- Contact plate on the front of a mobile robot; a charging dock's sprung contact presses on it.
- Datum: centre of the pad's face.
- Dock contact: 10 mm round, 20 A at 48 V, arrives up to 8 mm off centre in any direction, several times a day.
- Seat: a nylon recess, 54 x 38 mm at the pad's level, its floor 9 mm behind the face of the nylon surround. Nothing may stand out of the surround.
- Supply lead: reaches the middle of the back through a 10 mm hole and is soldered on.
- Indoor air, no spray.
- Two per robot, 100 a year.

With its error the contact can touch anywhere within 13 mm of the centre, so that area must be flat and free. The pad is 48 x 30 mm, and its two screws sit diagonally at (−18, 10) and (18, −10). Their 5.5 mm heads begin 15.2 mm from the centre line, just outside the contact's path.

Brass C260 conducts well enough, solders easily and wears better than soft copper. Nickel plating keeps the face from tarnishing. The blank is laser-cut from 6 mm plate with R3 corners, which leaves the face 3 mm behind the surround, enough to sink the 2.4 mm screw heads. Both holes are plain 3.4 mm clearance holes, so the screws bite in the nylon behind.

CAD program (FreeCAD, mm):

```python
"""Charging pad. The origin is the centre of its back; the face, with the brief's datum, lies at z = 6."""

import FreeCAD as App
import Part
from FreeCAD import Vector

Z = Vector(0, 0, 1)
CLEAR = {2: 2.4, 2.2: 2.6, 2.5: 2.9, 2.9: 3.4, 3: 3.4, 4: 4.5, 4.2: 4.8, 5: 5.5, 6: 6.6, 8: 9, 10: 11, 12: 13.5}
PAD = (48, 30, 6)


def pad_holes():
    spots = [Vector(-18, 10, PAD[2]), Vector(18, -10, PAD[2])]
    return [Part.makeCylinder(CLEAR[2.9] / 2, PAD[2] + 1.2, at + Z * 0.6, -Z) for at in spots]


def charging_pad():
    pad = Part.makeBox(*PAD, Vector(-PAD[0] / 2, -PAD[1] / 2, 0))
    corners = [e for e in pad.Edges if e.BoundBox.ZLength > PAD[2] / 2]
    return pad.makeFillet(3, corners)


piece = charging_pad().cut(pad_holes())

result = piece
Part.show(result)
```
